The outer wing panels of a hand-launched drone slide onto its centre wing, and this part, inside the centre wing's left end, receives and holds the left panel's flat metal strap. From the middle of the leading edge (x outboard, y aft, z up) the strap is 12 mm wide and 4 mm thick, centred at y 110.5 with its underside at z −1; it reaches in to x 344 and has M4 threads at x 353 and 390 for M4 × 8 button-head screws from below, while the lower skin's inner face lies at z −7.9, the end rib's at x 451, and the foam leaves a channel 20 mm wide round the strap. The strap enters blind and up to 1 mm off line, a rough landing pulls it outward with 120 N, screw heads must stay inside the skin (outside at z −8.3), and 30 are needed a year.

The strap must find its way in unseen and then be clamped. I make a block 111 mm long with a slot of 12.6 × 4.4 mm, which leaves 0.3 mm a side and 0.4 mm above. Over the last 6 mm its mouth opens by 1.5 mm all round, more than the 1 mm of misalignment.

The screws pull the strap down on the slot's floor. Their heads bear at z −4.5 in 8.2 mm counterbores; a 2.2 mm head ends at −6.7, inside the skin. That leaves 3.5 mm of floor at each screw, and 60 N on 4 × 3.5 mm is 4.3 MPa, little for PA12. The holes go on through the roof, because the screw tips pass the strap by 0.5 mm.

The body is 16 mm wide, and 18.6 at the mouth, so it fits the foam channel. Its foot follows the skin and is bonded to it. Between screws and mouth the underside is hollowed, with 1.5 mm left under the strap. Nylon powder printing makes the slot, funnel and hollow in one piece, without tooling.

The model, in CadQuery:

```python
"""Left lock block."""

import math
import cadquery as cq

GLUE = 0.1  # bond line
SKIN = 0.4
CHANNEL_PITCH = 22.5
ROOT_CHORD = 328
CENTRE = 457
EDGE = 1.4  # trailing edge
FOIL = {1: [(0, 0), (0.001, 0.02), (0.05, 0.125), (0.5, 0.105), (0.75, 0.0525)], -1: [(0, 0), (0.001, -0.021), (0.06, -0.0329), (0.2, -0.028)]}  # near Clark Y, as Bezier poles
SPAR_Y = 88
JOINT_RIB = 6
STRAP_Y, STRAP_Z, STRAP_W, STRAP_T, STRAP_X = SPAR_Y + CHANNEL_PITCH, -1, 12, 4, (344, 484)
FUNNEL = 1.5
LOCK_X, LOCK_SEAT = (353, 390), -4.5
LOCK_BLOCK = (STRAP_X[0] - 4, STRAP_W / 2 + 3.3)  # its inner end, and its half width at the funnel


def slab(x0, x1, y0, y1, z0, z1):
    return cq.Workplane("XY", origin=(x0, y0, z0)).box(x1 - x0, y1 - y0, z1 - z0, centered=False)


def bezier(poles, t):
    n = len(poles) - 1
    return [sum(math.comb(n, i) * (1 - t) ** (n - i) * t**i * p[k] for i, p in enumerate(poles)) for k in range(len(poles[0]))]


def flank(side, inset, end):
    """The upper (1) or lower (-1) line of the section, inset from the outside: the tenths of its curve, the curve's end tangents, and the end of its straight."""
    poles = [(u * ROOT_CHORD, v * ROOT_CHORD + (side * EDGE / 2 if k > 1 else 0)) for k, (u, v) in enumerate(FOIL[side])]  # the nose keeps its radius
    ways = [(cq.Vector(*bezier(poles, k / 10 + 1e-4)) - cq.Vector(*bezier(poles, k / 10 - 1e-4))).normalized() for k in range(11)]
    points = [cq.Vector(inset, 0)] + [cq.Vector(*bezier(poles, k / 10)) + cq.Vector(ways[k].y, -ways[k].x) * (side * inset) for k in range(1, 11)]
    tail = points[-1] + ways[-1] * ((end - points[-1].x) / ways[-1].x)
    return points, [ways[0], ways[-1]], tail


def centre_body(x0, x1, inset, end):
    upper, upper_ways, upper_tail = flank(1, inset, end)
    lower, lower_ways, lower_tail = flank(-1, inset, end)
    steps = list(range(11))
    return (
        cq.Workplane("YZ", origin=(x0, 0, 0))
        .spline(upper, tangents=upper_ways, parameters=steps)
        .lineTo(upper_tail.x, upper_tail.y)
        .lineTo(lower_tail.x, lower_tail.y)
        .lineTo(lower[-1].x, lower[-1].y)
        .spline(lower, tangents=lower_ways, parameters=steps)
        .wire()
        .extrude(x1 - x0)
    )


(x0, wide), x1, half, top = LOCK_BLOCK, CENTRE - JOINT_RIB, STRAP_W / 2 + 0.3, STRAP_Z + STRAP_T + 0.4

funnel = (
    cq.Workplane("YZ", origin=(x1 - 6, STRAP_Y, (top + STRAP_Z) / 2))
    .rect(2 * half, top - STRAP_Z)
    .workplane(offset=6)
    .rect(2 * (half + FUNNEL), top - STRAP_Z + 2 * FUNNEL)
    .loft(ruled=True)
)

screws = cq.Workplane("XY", origin=(0, 0, -20)).pushPoints([(x, STRAP_Y) for x in LOCK_X])

block = (
    slab(x0, x1, STRAP_Y - half - 1.7, STRAP_Y + half + 1.7, -20, top + 1.6)
    .union(slab(x1 - 8, x1, STRAP_Y - wide, STRAP_Y + wide, -20, top + 3))
    .intersect(centre_body(x0, x1, SKIN + GLUE, ROOT_CHORD - 18))
    .cut(slab(STRAP_X[0] - 2, x1, STRAP_Y - half, STRAP_Y + half, STRAP_Z, top))
    .cut(funnel)
    .cut(slab(LOCK_X[1] + 8, x1 - 9, STRAP_Y - half, STRAP_Y + half, -20, STRAP_Z - 1.5))
    .cut(screws.circle(4.5 / 2).extrude(40))
    .cut(screws.circle(8.2 / 2).extrude(LOCK_SEAT + 20))
)

result = block
```
